Please design the plate that holds a stepper motor in line with a worm. Two posts carry it, clear of the stage. Take the worm's axis as datum, with x = 0 where the posts' shoulders touch the plate.

The posts are 7 mm in diameter, at y ±10.5, z -4.2. Each ends in a spigot of 3.98 mm, 1.8 long, and an M2.5 screw passes through it from the motor's side. The motor is 28 mm square, with a 22 mm pilot 1.5 long and M2.5 threads on a 23 mm square, 3.5 deep. Its mounting face must lie 8.6 to 10.5 mm behind the shoulders, so that both shafts end within the coupling's hubs. The coupling, 12 mm in diameter, is already on the motor's shaft when the motor goes in.

A cable guard stands on two M2.5 spacers at one side edge, at x 3, z 8 and -0.5. The motor weighs 0.12 kg and holds 0.04 N m. 400 a year.

The load is trivial; what counts is that the motor sits on the worm's line. Both locating features are therefore cut in one piece of 6061-T6: a 22 mm recess for the pilot on one face, and two reamed 4 mm sockets for the spigots on the other. It is milled and anodised black.

The plate is 29 mm square and 9 mm thick, which puts the motor's face inside its allowed range. A 14 mm bore lets the coupling through with 1 mm all round.

The post screws sit under the motor, so their heads sink into seats 4.4 mm deep. Between seat and socket about 2 mm of metal remains. The motor's own screws come from the other side and are countersunk there.

The side edges take M2.5 threads 4.8 mm deep for the guard's spacers. They end short of the bore. Both edges are tapped alike.

CAD program (CadQuery, mm):

```python
"""Motor flange."""

import math
import cadquery as cq

PITCH = {1.6: 0.35, 2: 0.4, 2.5: 0.45, 3: 0.5, 4: 0.7}
TAP_DRILL = {1.6: 1.25, 2: 1.6, 2.5: 2.05, 3: 2.5, 4: 3.3}
POST_HOLE = 2.7
FLAT_SINK = 5.6  # for the M2.5 head of ISO 7046
POINT_ANGLE = 140
LEAD_IN = 0.3
MOUNT_H = 29
MOTOR_PATTERN = 23
PILOT_D = 22
PILOT_L = 1.5
POST_Y = 10.5
POST_Z = -4.2
FLANGE_T = 9
FLANGE_BORE = 14
FLANGE_SEAT = 4.4
POST_SOCKET = 4
POST_SLIP = (3.98, 1.8)
FLANGE_FLOOR = FLANGE_T - PILOT_L - 0.2
GUARD_SCREW_X = 3
GUARD_SCREWS = (8, -0.5)
SIDES = (-1, 1)


def blind_holes(plane, points, d, depth, drill, drilled_depth):
    """Cutters for blind holes that open along the plane's normal, each with its drill point."""
    tip = drill / 2 / math.tan(math.radians(POINT_ANGLE / 2))
    cutter = (
        cq.Workplane("XZ")
        .polyline([
            (0, 0),
            (d / 2, 0),
            (d / 2, -depth),
            (drill / 2, -depth),
            (drill / 2, -drilled_depth),
            (0, -drilled_depth - tip),
        ])
        .close()
        .revolve(360, (0, 0), (0, 1))
        .val()
    )
    return cq.Workplane(plane).pushPoints(points).eachpoint(lambda loc: cutter.moved(loc), True)


r, floor = PILOT_D / 2, FLANGE_FLOOR
flange = cq.Workplane("XY").box(FLANGE_T, MOUNT_H, MOUNT_H).translate((FLANGE_T / 2, 0, 0))

# motor pilot and bore
pilot = (
    cq.Workplane("XY")
    .polyline([
        (0, 0),
        (0, FLANGE_BORE / 2),
        (floor, FLANGE_BORE / 2),
        (floor, r),
        (FLANGE_T - LEAD_IN, r),
        (FLANGE_T, r + LEAD_IN),
        (FLANGE_T, 0),
    ])
    .close()
    .revolve(360, (0, 0), (1, 0))
)
flange = flange.cut(pilot)

# post screws, with their sockets in the back
posts = [(-POST_Y, 0), (POST_Y, 0)]
flange = (
    flange.copyWorkplane(cq.Workplane("YZ", origin=(FLANGE_T, 0, POST_Z)))
    .pushPoints(posts)
    .cboreHole(POST_HOLE, 5, FLANGE_SEAT)
)
socket_depth = POST_SLIP[1] + 0.2
back = cq.Plane(origin=(0, 0, POST_Z), xDir=(0, 1, 0), normal=(-1, 0, 0))
flange = flange.cut(
    blind_holes(back, posts, POST_SOCKET, socket_depth, POST_SOCKET - 0.2, socket_depth + 0.6)
)

# motor screws, countersunk from the back
flange = (
    flange.copyWorkplane(cq.Workplane(cq.Plane(origin=(0, 0, 0), xDir=(0, 1, 0), normal=(-1, 0, 0))))
    .rarray(MOTOR_PATTERN, MOTOR_PATTERN, 2, 2)
    .cskHole(POST_HOLE, FLAT_SINK, 90)
)

# tapped holes for the guard screws
for side in SIDES:
    face = cq.Plane(origin=(GUARD_SCREW_X, side * MOUNT_H / 2, 0), xDir=(0, 0, 1), normal=(0, side, 0))
    flange = flange.cut(
        blind_holes(face, [(z, 0) for z in GUARD_SCREWS], 2.5, 4.8, TAP_DRILL[2.5], 4.8 + 1.5 * PITCH[2.5] + 0.1)
    )

result = flange
```
